- Lower half of the slide-in water tank of a mopping robot. It holds at least 0.2 L and presses a wet cloth on the floor.
- Datum: floor under the robot's centre; x sideways, y rearward, z up, in mm.
- Rails: 240.8 apart; the tank slides in from behind.
- Robot's belly: underside at z 10, ends at y 44. Sills sliding along it must pass on under the tank.
- Tank lid: closes it at z 14.5, watertight. It is thin and needs support. A tongue 1.2 deep locates it just inside the wall.
- Cloth: 2 thick, under the whole tank.
- Two felt wicks, 8 across and 4 long, at (±35, 75).
- Hook tapes for the cloth, 0.6 thick: two of 50 × 16 with round ends at (±62, 122), and one of 228 × 12 across the front.
- The owner should see the water level.
- 300,000 a year.

Clear ABS shows the water, moulds in one open-and-shut tool and welds to a lid of the same plastic. An ultrasonic weld between two flat faces can't be trusted to hold water, so the wall has a ridge to melt, 0.4 mm high and 0.8 mm wide at its foot, all along the middle of its top. It melts as the lid sinks to z 14.5.

The tray is 240 mm wide and runs from y 44 to an arc of 163 mm radius. With 1.5 mm walls it has 237 cm² inside; times 11.3 mm, less the slope and the baffles, that is 0.24 L.

The floor lies at z 1.7, so the 2 mm cloth is squeezed by 0.3 mm. At the front it rises at 30° until the cloth's edge reaches the belly's height, and a sill meets a ramp instead of a step.

The tapes lie in seats 0.4 mm deep. Only 0.2 mm stands out, so the floor still bears on the cloth between them.

The wick holes are 7.7 mm and grip the 8 mm felt; collars 1.5 mm high lengthen that grip. Closed collars would also dam the last 1.5 mm of water, about 0.03 L, which would reach the felt only when it sloshes. So each collar has two notches 2 mm wide, down to the floor, and all 0.24 L gets there freely. Five baffles rise to the weld face and carry the lid.

The model, in CadQuery:

```python
"""Tank base."""

from math import atan2, cos, degrees, radians, sin, sqrt, tan
import cadquery as cq

SIDES = (1, -1)  # left, right


def sides(*points):
    """Each point on the left, and its twin on the right."""
    return [(side * x, *rest) for x, *rest in points for side in SIDES]


def polar(radius, angle, centre=(0, 0)):
    return (centre[0] + radius * cos(radians(angle)), centre[1] + radius * sin(radians(angle)))


DRAFT = 0.6
COVER_BACK_Y = 44
TANK_X = 120
TANK_R = 163
TANK_Z = (1.7, 14.5, 16)
TANK_WALL = 1.5
WELD_RIDGE = (0.8, 0.1, 0.4)  # width at its foot and tip, and height
TANK_FRONT_Y = COVER_BACK_Y
CLOTH_T, MOP_RAMP, MOP_BEND_R, MOP_KNEE_Y = 2, 30, 10, 61.7  # the tank's floor squeezes the cloth by 0.3
HOOK_STRIP_SIZE = (228, 12)
HOOK_SEAT = 0.4
HOOK_TAPES, HOOK_TAPE_SIZE, WICK_D = sides((62, 122)), (50, 16), 8
TANK_OUTLETS = sides((35, 75))


def level(z):
    return cq.Workplane("XY", origin=(0, 0, z))


def tank_plan(inset):
    x, r = TANK_X - inset, TANK_R - inset
    y = sqrt(r * r - x * x)
    return (
        cq.Workplane("XY")
        .moveTo(-x, TANK_FRONT_Y + inset)
        .lineTo(x, TANK_FRONT_Y + inset)
        .lineTo(x, y)
        .threePointArc((0, r), (-x, y))
        .close()
    )


def hanging(plan, top, depth, draft=DRAFT):
    """The plan as drawn at the top, narrowing by the draft on its way down."""
    return plan.extrude(depth, taper=draft).mirror("XY").translate((0, 0, top))


MOP_BEND = (MOP_KNEE_Y + (MOP_BEND_R + CLOTH_T) * tan(radians(MOP_RAMP / 2)), MOP_BEND_R + CLOTH_T)  # the bend's centre, (y, z)
MOP_HEM = 16.8  # the cloth runs this far up the ramp, to end behind the bottom cover


def on_mop_ramp(up, way):
    """A point (y, z) this far above the cloth's underside, and this far up the ramp from the bend."""
    return polar(way, 180 - MOP_RAMP, polar(MOP_BEND[1] - up, 270 - MOP_RAMP, MOP_BEND))


def above_mop(up):
    """All that lies this far above the cloth's underside, which slopes up at the front to ride over sills."""
    start, middle, end = [polar(MOP_BEND[1] - up, 270 - MOP_RAMP * part, MOP_BEND) for part in (1, 0.5, 0)]
    top = on_mop_ramp(up, 40)
    return (
        cq.Workplane("YZ")
        .moveTo(*top)
        .lineTo(*start)
        .threePointArc(middle, end)
        .lineTo(200, up)
        .lineTo(200, top[1])
        .close()
        .extrude(200, both=True)
    )


low, seam, _ = TANK_Z
floor = low + TANK_WALL

body = hanging(tank_plan(0), seam, seam).intersect(above_mop(low))
body = body.cut(hanging(tank_plan(TANK_WALL), seam, seam).intersect(above_mop(floor)))

# Shallow seats for the hook tapes, so that the whole floor bears on the cloth
length, width = [size + 0.6 for size in HOOK_TAPE_SIZE]
body = body.cut(level(low).pushPoints(HOOK_TAPES).slot2D(length, width).extrude(HOOK_SEAT))
length, width = [size + 0.8 for size in HOOK_STRIP_SIZE]
strip_way = MOP_HEM - HOOK_STRIP_SIZE[1] / 2 - 0.3
back, front = [on_mop_ramp(low + HOOK_SEAT, strip_way + end * width / 2) for end in (-1, 1)]
body = body.cut(
    cq.Workplane("YZ")
    .polyline([back, front, (front[0], front[1] - 3), (back[0], back[1] - 3)])
    .close()
    .extrude(length / 2, both=True)
)

# Baffles that carry the lid, and collars round the wicks
baffles = [(0, 100), *sides((52, 95), (92, 82))]
body = body.union(level(floor).pushPoints(baffles).rect(1.3, 36).extrude(seam - floor, taper=DRAFT))
body = body.union(level(floor).pushPoints(TANK_OUTLETS).circle(10.6 / 2).extrude(1.5))

# A cored hole with a lead-in at its mouth
r, mouth, lead = (WICK_D - 0.3) / 2, low - 0.01, 0.3
bore = (
    cq.Workplane("XZ")
    .polyline([(0, mouth), (r + lead, mouth), (r, mouth + lead), (r, floor + 1.5), (0, floor + 1.5)])
    .close()
    .revolve(360, (0, 0), (0, 1))
)
# Two notches in each collar let the last of the water reach the felt
notch = hanging(cq.Workplane("XY").rect(12, 2), floor + 1.5, 1.5)
for x, y in TANK_OUTLETS:
    body = body.cut(bore.translate((x, y, 0))).cut(notch.translate((x, y, 0)))

# A ridge along the middle of the wall's top, which melts to weld the lid on
foot, tip, high = WELD_RIDGE
middle, lean = TANK_WALL / 2, degrees(atan2((foot - tip) / 2, high))
ridge = (
    tank_plan(middle - foot / 2)
    .extrude(high, taper=lean)
    .translate((0, 0, seam))
    .cut(hanging(tank_plan(middle + tip / 2), seam + high, high, lean))
)

result = body.union(ridge)
```
